Side panel of a patrol robot's hood. x runs aft from the robot's middle, z up from the ground, in mm.

- Top sheet's underside: (−340, 481), (−80, 504, radius 1,491), (128, 474, radius 21), (154, 461, radius 39), (324, 417).
- Nose panel meets it at x = −340 down to z = 381; tail panel at x = 324 down to z = 314.
- Body wall: 1 mm inside it, rim at z = 400, with M4 threads at (−155, 382), (17, 308) and (194, 325).
- Keep clear: a 23 mm probe at (−285, 324), and wheels of radius 130 centred at (−234, 130) and (208, 130). The rear wheel's rollers lie 10 mm outboard of the panel; its axle rocks 5 degrees each way, which lifts the wheel up to 23 mm and leans its top inward.
- Cooling air: at least 2,000 mm² into a duct inside, 36 mm high and 207 mm long, whose centreline starts near (−334, 450) and rises 5 degrees aft.
- Rain, sun, hands on the lower edge.
- 120 a year, for both sides.

Every neighbour meets this panel in one plane, so it stays flat: 2 mm 5052-H32, laser-cut, welded to the panels round it, ground and powder coated. With no bends it has no hand, and one blank serves both sides.

The upper edge follows the top sheet's underside, so the weld has an even seam. The lower edge is free. It passes about 10 mm above the probe, dips to z = 221 between the wheels, where it covers the body wall, and rises again over the rear wheel. In side view it stays at least 17 mm outside both wheels' circles while the rear axle is level. With the axle fully rocked, the rear wheel rises about 4 mm past the edge, but outboard of it: its rollers still clear the panel by 11 mm.

Two slots, each 11 mm wide, let the air in. They open about 2,700 mm² together, more than the duct asks, and together they just span its 36 mm height.

Three 4.5 mm holes match the body's threads. The lower edge and the slots get a 0.3 mm chamfer for hands and paint; the welded edges stay square.

The model, in CadQuery:

```python
"""Hood side. The deck is the lid that lies on a gasket over the hood's top sheet."""

import math
import cadquery as cq

CLEAR = {2.5: 2.9, 3: 3.4, 4: 4.5, 5: 5.5, 6: 6.6, 8: 9}
EDGE_BREAK = 0.3  # on the panels' cut edges that a hand meets
SKIN = 2
HOOD_EDGE = ((-340, 381), (-228, 316), (-146, 260, 40), (-116, 236, 10), (65, 221, 10), (101, 253, 80), (174, 276, 200), (298, 289, 5), (324, 314))
VENTS, VENT_W = (((-329, 463), (-218, 473)), ((-321, 439), (-205, 449))), 11
DECK_LINE = ((-378, 487), (-80, 513, 1500), (131, 482.5, 30), (157, 469.5, 30), (364, 416))
DECK_T = 3
GASKET_T = 4


def blend(before, corner, after):
    """Start, middle and end of the arc that rounds a corner (x, y, radius)."""
    p = cq.Vector(*corner[:2])
    u, v = ((cq.Vector(*q[:2]) - p).normalized() for q in (before, after))
    half = u.getAngle(v) / 2
    reach = corner[2] / math.tan(half)
    return p + u * reach, p + (u + v).normalized() * (corner[2] * (1 / math.sin(half) - 1)), p + v * reach


def outline(*corners):
    """A closed outline through corners (x, y), or (x, y, radius) where they are round; the first is sharp."""
    path = cq.Workplane("XZ").moveTo(*corners[0])
    for before, corner, after in zip(corners, corners[1:], corners[2:] + corners[:1]):
        if len(corner) > 2:
            start, middle, end = blend(before, corner, after)
            path = path.lineTo(start.x, start.y).threePointArc(middle, end)
        else:
            path = path.lineTo(*corner)
    return path.close()


def turn_at(line, k):
    """1 where the line turns left, -1 where it turns right."""
    a, b, c = line[k - 1:k + 2]
    return math.copysign(1, (b[0] - a[0]) * (c[1] - b[1]) - (b[1] - a[1]) * (c[0] - b[0]))


def beside(line, by):
    """The parallel to an open line, on its left."""
    ways = [(cq.Vector(*b[:2]) - cq.Vector(*a[:2])).normalized() for a, b in zip(line, line[1:])]
    lefts = [cq.Vector(-w.y, w.x) for w in ways]
    out = []
    for k, corner in enumerate(line):
        a, b = lefts[max(k - 1, 0)], lefts[min(k, len(lefts) - 1)]
        p = cq.Vector(*corner[:2]) + (a + b) * (by / (1 + a.dot(b)))
        out.append((p.x, p.y, corner[2] - by * turn_at(line, k)) if len(corner) > 2 else (p.x, p.y))
    return out


def arch(depth, start, end):
    """The deck's line, that far under its top, between two values of x."""
    line = beside(DECK_LINE, -depth)
    cut = lambda a, b, x: (x, a[1] + (b[1] - a[1]) * (x - a[0]) / (b[0] - a[0]))
    return [cut(line[0], line[1], start), *line[1:-1], cut(line[-1], line[-2], end)]


HOOD_SPOTS = ((-155, 382), (17, 308), (194, 325))
RIM_DEPTH = DECK_T + GASKET_T
HOOD_UNDER = RIM_DEPTH + SKIN
HOOD_SIDE_X = (HOOD_EDGE[0][0], HOOD_EDGE[-1][0])


def make_hood_side():
    side = outline(*HOOD_EDGE, *arch(HOOD_UNDER, *HOOD_SIDE_X)[::-1]).extrude(SKIN)

    # the lower edge and the vents; the others are welded
    lower_edge = cq.selectors.BoxSelector((HOOD_SIDE_X[0] + 1, -SKIN - 1, 200), (HOOD_SIDE_X[1] - 1, 1, 360))
    side = side.faces("|Y").edges(lower_edge).chamfer(EDGE_BREAK)

    for a, b in VENTS:
        length = math.dist(a, b) + VENT_W
        angle = math.degrees(math.atan2(b[1] - a[1], b[0] - a[0]))
        vent = (
            cq.Workplane("XZ")
            .center((a[0] + b[0]) / 2, (a[1] + b[1]) / 2)
            .slot2D(length, VENT_W, angle)
            .extrude(SKIN)
        )
        side = side.cut(vent)
    vent_edges = cq.selectors.BoxSelector((HOOD_SIDE_X[0] + 1, -SKIN - 1, 430), (-190, 1, 480))
    side = side.faces("|Y").edges(vent_edges).chamfer(EDGE_BREAK)

    holes = cq.Workplane("XZ").pushPoints(HOOD_SPOTS).circle(CLEAR[4] / 2).extrude(SKIN)
    return side.cut(holes)


result = make_hood_side()
```
